Design the fixed core of a small outrunner motor for a quadcopter, 12,000 a year. Heights are in mm from the arm's top face, on the motor axis.

- Four M3 screws come up through the arm on a 19 mm circle, at 45° to the arm, and reach 4.5 mm into the part.
- The wound stator has a 14 mm bore, is 15 long and sits with its lower face at 8. Its coils hang down to 5.8. Three leads leave along the arm.
- Two 5 x 11 x 5 ball bearings have their lower faces at 2.5 and 19. A shaft collar 6.9 wide turns on the upper one from 24 up, and the rotor's cap is at 26.5.
- The rotor's rim turns outside, 34 mm inside diameter, from 6 up.

Thrust is up to 35 N upward and arrives at the lower bearing. Peak torque is 0.64 N m. Air must reach the coils.

Both bearing seats and the stator seat must share one axis, which makes this a turned part. I use aluminium 6061-T6 bar, then mill the legs, tap the holes and anodise. Both bearing seats are plugged for the anodising: a film 0.01 mm thick grows by half of that on each wall, so it would close the bore by 2 × 0.005 = 0.01 mm and double the interference.

The tube is 13.97 mm outside, a bonding fit in the stator, which rests on a 15.4 mm shoulder at 8 mm. Inside, each end has a bearing seat bored 0.01 mm under size for a press fit. Between them the bore narrows to 9.6 mm. Thrust pushes the lower bearing up against that step, so metal takes it and not the press fit.

The foot is 4.5 mm thick, the full reach of the screws, and leaves 1.3 mm to the coils and 1.5 mm to the turning rim. A full disc would block air and leads, so it is cut to four legs, 6.4 mm wide and 31 mm across, on the screw diagonals. At peak torque each screw takes 0.64 / (4 × 0.0095) = 17 N sideways.

The model, in build123d:

```python
"""Motor base."""

import math
from build123d import *

MOTOR_CIRCLE = 19
FOOT_T, FOOT_W, FOOT_D, FOOT_CORE_D = 4.5, 6.4, 31, 17
STATOR_BORE = 14
STATOR_Z = 8
GLUE_GAP = 0.03
BEARING_OD = 11
BEARING_W = 5
BEARING_ZS, TUBE_BORE, SHOULDER_D = (2.5, 19), 9.6, 15.4
BEARING_PRESS = 0.01
TUBE_TOP = BEARING_ZS[1] + BEARING_W


def rounded(corners):
    """A polygon of (x, y, corner radius)."""
    if sum(a[0] * b[1] - a[1] * b[0] for a, b in zip(corners, corners[1:] + corners[:1])) < 0:
        corners = corners[::-1]
    points, bends = [Vector(x, y) for x, y, _ in corners], []
    for k, (p, (_, _, radius)) in enumerate(zip(points, corners)):
        back, on = (points[k - 1] - p).normalized(), (points[(k + 1) % len(points)] - p).normalized()
        leg = radius / math.tan(math.acos(max(-1, back.dot(on))) / 2)
        bends.append((p + back * leg, p + on * leg, -back))
    edges = []
    for k, (start, end, way) in enumerate(bends):
        if (start - bends[k - 1][1]).length > 1e-6:
            assert (start - bends[k - 1][1]).dot(way) > 0, f"no room for the radius at {corners[k]}"
            edges.append(Edge.make_line(bends[k - 1][1], start))
        if (end - start).length > 1e-6:
            edges.append(Edge.make_tangent_arc(start, way, end))
    return Face(Wire(edges))


def pair(x, y):
    return [(-x, y), (x, y)]


def four(x, y, about=0):
    return pair(x, about - y) + pair(x, about + y)


def turned(x, y, degrees):
    c, s = math.cos(math.radians(degrees)), math.sin(math.radians(degrees))
    return x * c - y * s, x * s + y * c


def lathe_section(points):
    """A half section of (radius, z), to be revolved about z."""
    with BuildSketch(Plane.XZ) as sketch:
        add(rounded([(r, z, 0) for r, z in points]))
    return sketch.sketch


MOTOR_SCREWS = four(*turned(MOTOR_CIRCLE / 2, 0, 45))


def base_profile():
    """The turned outside of the base, from the foot up."""
    tube = STATOR_BORE / 2 - GLUE_GAP / 2
    return [(FOOT_D / 2 + 0.2, 0), (FOOT_D / 2 + 0.2, FOOT_T), (SHOULDER_D / 2, FOOT_T), (SHOULDER_D / 2, STATOR_Z), (tube, STATOR_Z),
            (tube, TUBE_TOP - 0.3), (tube - 0.3, TUBE_TOP)]


def base_foot():
    """Four legs on the diagonals; the leads leave between two of them."""
    with BuildSketch() as foot:
        for angle in (45, -45):
            SlotOverall(FOOT_D, FOOT_W, rotation=angle)
        Circle(FOOT_CORE_D / 2)
        fillet([v for v in foot.vertices() if abs(math.hypot(v.X, v.Y) - FOOT_CORE_D / 2) < 0.01], 3.2)
    return foot.sketch


seat, low, high = (BEARING_OD - BEARING_PRESS) / 2, BEARING_ZS[0] + BEARING_W, BEARING_ZS[1]
bore = [(seat + 0.3, TUBE_TOP), (seat, TUBE_TOP - 0.3), (seat, high), (TUBE_BORE / 2, high), (TUBE_BORE / 2, low), (seat, low), (seat, 0.3), (seat + 0.3, 0)]
with BuildPart() as base:
    revolve(lathe_section(base_profile() + bore), Axis.Z)
    extrude(base_foot(), TUBE_TOP, mode=Mode.INTERSECT)
    with Locations(MOTOR_SCREWS):
        Hole(1.5)

result = base.part
```
